- Carrying handle for the filter basket of a pool robot.
- Lifts the basket full of water: 5.5 kg, or 55 N, by a hand about 80 mm wide.
- Datum: the middle of the basket's mouth, at rim height.
- Pivots: 3 mm steel pins along x at y 0, z 6.5, standing out of lugs from x ±138.4 to ±143.2.
- Basket mouth 270 × 126.5 mm, corners R20, with a flat rim 8 mm wide round it. A lid fills the mouth and rises 14.5 mm; its latch sticks out 3.4 mm at the rear.
- In the robot, ribs of the closed flap hang over the handle's rear bar, 13.2 mm above the rim. At the height of the pins, the space behind the mouth is free for about 20 mm between x ±120; farther out, fins of the robot's shell stand close outside the rim.
- When not in use it must lie round the lid, no higher than the lid. It should also swing right over, so that nobody can lever it off its pins.
- Chlorinated water. 100,000 a year.

The handle has to lie on an 8 mm rim, outside the latch. That leaves a band 3.8 mm thick, from 3.8 to 7.6 mm outside the mouth, and about 12.5 mm high. It runs from one pin round the rear to the other.

When it is raised, the load bends the rear bar across its thin direction. The plain band would see about 110 MPa in the middle, too near the 130 MPa or so of glass-filled PBT. A rib 2.8 mm thick along the outside makes the bar 9.2 mm deep there. The worst place moves to where the rib runs out, some 60 mm from the middle, at about 85 MPa with the bar taken as resting on its ends.

Eyes of 3.8 mm sit loosely on the 3 mm pins. Round ends about the pivots let it turn until it lies over the other side of the lid. The mould parts at the height of the eyes, which two slides form.

The part in OpenSCAD (millimetres):

```openscad
/*
Bail. It folds round the lid; the rib along its bar lets it lift a basket that is full of water.
The brief's datum, the middle of the mouth at rim height, lies here at x 0, y 87.75, z 198; the rear is +y.
*/

$fn = 192;

BASKET_X = 135;
BASKET_Y = [24.5, 151];
BASKET_Z = [52, 198];
BASKET_R = 20;
BASKET_MID = (BASKET_Y[0] + BASKET_Y[1]) / 2;
BAIL_Z = 204.5;
BAIL_EYE = 3.8;

high = BASKET_Z[1];
drop = BAIL_Z - high;
bar = BASKET_Y[1] + 6;

RIB_X = [34, 80];   // half widths at the crest and at the bar
RIB_Y = 7;
RIB_Z = 2.8;
RIB_R = 40;


// The basket's outline, inset by by0 at z0 and by by1 at z1.
module stepped(z0, by0, z1, by1) {
    hull()
        for (x = [-BASKET_X + BASKET_R, BASKET_X - BASKET_R],
             y = [BASKET_Y[0] + BASKET_R, BASKET_Y[1] - BASKET_R])
            translate([x, y, z0])
                cylinder(h = z1 - z0, r1 = BASKET_R - by0, r2 = BASKET_R - by1);
}

// A solid band that drafts both ways from the middle of the bail.
module band(by, way) {
    over = way < 0 ? 1 : 0;
    stepped(high - over, by + 0.1 * way, BAIL_Z, by);
    stepped(BAIL_Z, by, BAIL_Z + 6 + over, by + 0.1 * way);
}

// The rib along the bar, with its two outer corners rounded.
module rib() {
    slope = atan2(RIB_Y, RIB_X[1] - RIB_X[0]);
    cx = RIB_X[0] - RIB_R * tan(slope / 2);
    cy = bar + RIB_Y - RIB_R;
    steps = 8;
    right = [for (i = [steps:-1:0]) let (a = slope * i / steps)
        [cx + RIB_R * sin(a), cy + RIB_R * cos(a)]];
    left = [for (i = [0:steps]) let (a = slope * i / steps)
        [-cx - RIB_R * sin(a), cy + RIB_R * cos(a)]];

    translate([0, 0, BAIL_Z - RIB_Z / 2])
        linear_extrude(RIB_Z)
            polygon(concat([[-RIB_X[1], bar], [RIB_X[1], bar]], right, left));
}

// The side view of the bail, with round ends about the eyes.
module side() {
    r = drop - 0.05;
    translate([-150, 0, 0])
        rotate([90, 0, 90])
            linear_extrude(300)
                hull() {
                    for (z = [high + r, BAIL_Z + drop - r])
                        translate([BASKET_MID - drop + r, z])
                            circle(r);
                    translate([BASKET_MID, high])
                        square([170 - BASKET_MID, 2 * drop]);
                }
}

difference() {
    intersection() {
        difference() {
            union() {
                band(-7.6, 1);
                rib();
            }
            band(-3.8, -1);
        }
        side();
    }
    translate([-150, BASKET_MID, BAIL_Z])
        rotate([0, 90, 0])
            cylinder(h = 300, d = BAIL_EYE);
}
```
